The free end of a turnover welding table runs on this shaft, which also carries the welding current to a brush. Distances are from the faceplate's seat, along the axis.

- The faceplate has a 136 mm centring recess, 2 mm deep, and six M12 screws on a 100 mm circle. Their ends reach 17 mm past the seat.
- A self-aligning bearing, 40 mm bore, is centred 84 mm away and locks on with set screws.
- A brush 32 mm long runs on the same diameter, centred at 133 mm.
- From 15 mm onward an earthed cover surrounds the shaft, with its nearest face 73 mm from the axis. Live metal must stay 10 mm away from it.
- Radial load 1.6 kN; current 350 A at 35% duty.
- 400 a year.

Hub and shaft are one piece, turned from C45 bar. A joint between them would have to carry both the table and the current.

The hub begins with a 136 mm pilot, 4 mm thick. Half of that centres the faceplate. The hub then drops to 124 mm, which leaves 73 − 62 = 11 mm to the earthed cover. It is 18 mm thick, so the M12 screws have 17 mm of thread.

The shaft is 39.98 mm in diameter, for an easy slide into the bearing. The bearing's force acts 66 mm from the hub, so bending is 1,600 x 66 = 106 N m. Over a section modulus of 6,280 mm³ that gives 17 MPa.

It ends at 150 mm, just past the brush. One plain diameter serves bearing and brush, without a shoulder: the table sets the shaft's position lengthwise before the set screws lock it. The steel stays bare, because paint would stop the current.

The model, in FreeCAD:

```python
"""Tail shaft."""

import math
import FreeCAD as App
import Part
from FreeCAD import Vector

# MAIN_RV: a two-stage cycloidal reducer, size 60, 600 N m
OUTPUT, OUT_PCD, OUT_HOLES, OUT_SCREW = 136, 100, 6, 12

LEAD_IN = 0.5

TAIL_PILOT_T, TAIL_HUB_D, TAIL_HUB_T, TAIL_D, TAIL_L = 4, 124, 18, 40, 150  # the hub is live: behind its pilot it is turned down, 11 clear of the cover


def polar(r, angle):
    return r * math.cos(math.radians(angle)), r * math.sin(math.radians(angle))


def ring(pcd, count, start=0):
    """Points on a bolt circle."""
    return [Vector(*polar(pcd / 2, start + 360 * k / count), 0) for k in range(count)]


def spun(profile):
    """A closed profile of (r, z), revolved about z."""
    points = [Vector(r, 0, z) for r, z in profile]
    face = Part.Face(Part.makePolygon(points + points[:1]))
    return face.revolve(Vector(0, 0, 0), Vector(0, 0, 1), 360)


def make_tail_shaft():
    pilot_r, hub_r, tail_r = OUTPUT / 2, TAIL_HUB_D / 2, (TAIL_D - 0.02) / 2
    # the outside, with a lead-in on every edge
    shaft = spun([
        (0, 0),
        (pilot_r - LEAD_IN, 0),
        (pilot_r, LEAD_IN),
        (pilot_r, TAIL_PILOT_T - LEAD_IN),
        (pilot_r - LEAD_IN, TAIL_PILOT_T),
        (hub_r, TAIL_PILOT_T),
        (hub_r, TAIL_HUB_T - LEAD_IN),
        (hub_r - LEAD_IN, TAIL_HUB_T),
        (tail_r, TAIL_HUB_T),
        (tail_r, TAIL_L - LEAD_IN),
        (tail_r - LEAD_IN, TAIL_L),
        (0, TAIL_L),
    ])
    # screws: tapped through the hub, ISO metric coarse
    screws = [
        Part.makeCylinder(OUT_SCREW / 2, TAIL_HUB_T + 2, spot - Vector(0, 0, 1))
        for spot in ring(OUT_PCD, OUT_HOLES)
    ]
    return shaft.cut(Part.makeCompound(screws))


result = make_tail_shaft()
Part.show(result)
```
